- Holds twelve magnets round the stator of a tiny motor and closes their magnetic circuit.
- Heights from the motor's mounting face.
- Magnets: 0.6 mm thick, 1.6 mm wide, from 3.1 to 5.3, with outer faces at 4.23 mm radius; glued inside. Mean field under each is about 0.8 T. Each weighs 0.016 g.
- Cap above: 8.52 mm spigot (h6), pressed in with 0.02 mm at most; its 9.2 mm rim sits at 6.4.
- Room: a lead tab lies below 2.1, and its sleeve stands outside 4.9 mm radius.
- Speed: 54,000 rpm, in open indoor air.
- Quantity: 240,000 a year.

Flux, not spin, sets the wall. At 54,000 rpm each magnet presses outward with 2 N; all twelve and the ring's own mass stress it by only about 10 MPa. But half of each magnet's flux must run sideways through the wall.

With a 9.2 mm outside and 8.5 mm bore the wall is 0.35 mm. Over the magnets' height alone it would carry 0.8 T x 0.8 / 0.35 = 1.8 T, about where mild steel saturates. The ring therefore runs from 2.3 to 6.4, past the magnets at both ends, and the flux can spread into the extra length. The same length gives the cap's spigot its seat.

Mild steel S235 is magnetic and cheap. The ring is bored, turned and parted from tube in one chucking, so inside and outside run true, and then nickel plated against rust. The bore is held to H6 after plating, for the press fit: nickel 0.003 mm thick takes 0.006 mm off the diameter, two thirds of the tolerance, so the ring is bored that much larger. The outside matches the cap's rim and clears the sleeve by 0.3 mm.

CAD program (CadQuery, mm):

```python
"""Rotor ring."""

import cadquery as cq

BELL_D, BELL_BORE, BELL_BOTTOM, BELL_TOP = 9.2, 8.5, 2.3, 6.4

result = (
    cq.Workplane("XY", origin=(0, 0, BELL_BOTTOM))
    .circle(BELL_D / 2)
    .circle(BELL_BORE / 2)
    .extrude(BELL_TOP - BELL_BOTTOM)
)
```
